- Seals a 7.6 mm four-core cable where it leaves a fan's electronics housing, and guards it from kinks.
- Datum: mounting face z = 0, housing at +z, fan axis x = 0, cable toward +x.
- Opening in the 4 mm cover: from x = 31, ±8.5 mm wide, growing to ±15 at x = 44, open to the rim.
- Opening in the housing's wall, between 46.5 and 50.75 mm radius: ±15 mm at z = 4, narrowing to ±10 at z = 14.
- Inside, a clamp holds the cable level at z = 10.8 and ends at x = 21.4. The clamp takes the pull.
- Outside, the cable must pass behind the mounting face, in a slot 35 mm wide and 25 mm deep.
- The cable may not bend tighter than 23 mm radius.
- Air from -25 to +60 °C, dripping water, housing warm.

The cable has to drop from z = 10.8 to behind the mounting face without a sharp bend. A sleeve sloping at 35° lets it do so on a 28 mm centre-line radius, 24 mm at the inside of the bend. The bore opens inward as a bell mouth, from 6.6 to 9.4 mm, so no edge presses on the curve.

EPDM stretches and stays soft in the cold. The 6.6 mm bore is stretched over the 7.6 mm sheath and seals it. The sleeve is 35 mm long and tapers from 13.2 to 10.4 mm, so it grows more flexible toward its tip, which ends 18.6 mm behind the face.

The body is 0.6 mm oversize in the wall's opening, so it is squeezed when the cover closes. A collar inside is wider than both openings and can't be pulled out. The mould parts along the middle; a slide forms the sleeve, and a pin from the other side forms the bell mouth.

The model, in CadQuery:

```python
"""Grommet."""

from math import cos, radians, sin
import cadquery as cq

HOUSING_R = 50.75
COVER_T = 4
NOTCH_X, NOTCH_TIP, NOTCH_KNEE, NOTCH_HALF, NOTCH_FOOT, NOTCH_Z = 31, 8.5, 44, 15, 10, 14
SLEEVE_AT, SLEEVE_RISE, SLEEVE_L, CABLE_D = (37.5, 0, 5.7), 35, 35, 7.6
ROOM_R = 46.5
GROMMET_SQUEEZE = 0.6
GROMMET_BACK = -7
BELL_R = 4.7

SLEEVE = cq.Plane(SLEEVE_AT, (0, 1, 0), (cos(radians(SLEEVE_RISE)), 0, -sin(radians(SLEEVE_RISE))))


def sleeve_turned(*corners):
    """The outline through corners (r, z), revolved about the sleeve's axis."""
    body = cq.Workplane("XZ").polyline(corners).close().revolve(360, (0, 0, 0), (0, 1, 0))
    return cq.Workplane(obj=body.val().moved(SLEEVE.location))


def sleeve_side(offset=0):
    """All that lies on the sleeve's side of its plane."""
    return cq.Workplane(SLEEVE).workplane(offset=offset).rect(300, 300).extrude(150)


def notch_plan(height, more=0):
    """The grommet's notch in the cover."""
    side = [(NOTCH_X - more, NOTCH_TIP + 0.6 * more), (NOTCH_KNEE - 0.25 * more, NOTCH_HALF + more), (60, NOTCH_HALF + more)]
    return (
        cq.Workplane("XY")
        .polyline([(x, -y) for x, y in side] + side[::-1])
        .close()
        .extrude(height)
        .edges("|Z and (not >X)")
        .fillet(1)
    )


def notch_gap(more=0):
    """The grommet's notch in the housing's wall."""
    side = [(NOTCH_HALF + more + 0.3, -2), (NOTCH_HALF + more, COVER_T), (NOTCH_FOOT + more, NOTCH_Z + more)]
    return (
        cq.Workplane("YZ")
        .polyline(side + [(-y, z) for y, z in side[::-1]])
        .close()
        .extrude(60)
        .edges("|X and >Z")
        .fillet(1.5)
    )


def grommet_hollow():
    """The slanted hollow from which the sleeve rises."""
    return notch_plan(NOTCH_Z, -1.5).intersect(notch_gap(-2)).intersect(sleeve_side())


def grommet_bore():
    """The sleeve is stretched over the sheath and seals it; inside, the bore opens as a bell mouth"""
    r = CABLE_D / 2 - 0.5
    return sleeve_turned((0, -SLEEVE_L), (BELL_R, -SLEEVE_L), (BELL_R, GROMMET_BACK), (r, 0), (r, SLEEVE_L), (0, SLEEVE_L))


# its collar is trapped behind cover and wall
collar = (
    notch_plan(NOTCH_Z, 2.5)
    .intersect(cq.Workplane("XY").circle(ROOM_R - 0.6).extrude(NOTCH_Z))
    .translate((0, 0, COVER_T - GROMMET_SQUEEZE))
)

grommet = (
    notch_plan(NOTCH_Z + 1, 0.5)
    .intersect(notch_gap(GROMMET_SQUEEZE))
    .intersect(cq.Workplane("XY").circle(HOUSING_R).extrude(2 * NOTCH_Z, both=True))
    .union(collar)
    .intersect(sleeve_side(GROMMET_BACK))
    .cut(grommet_hollow())
    .union(sleeve_turned((0, 0), (6.6, 0), (5.2, SLEEVE_L), (0, SLEEVE_L)))
    .cut(grommet_bore())
)

result = grommet
```
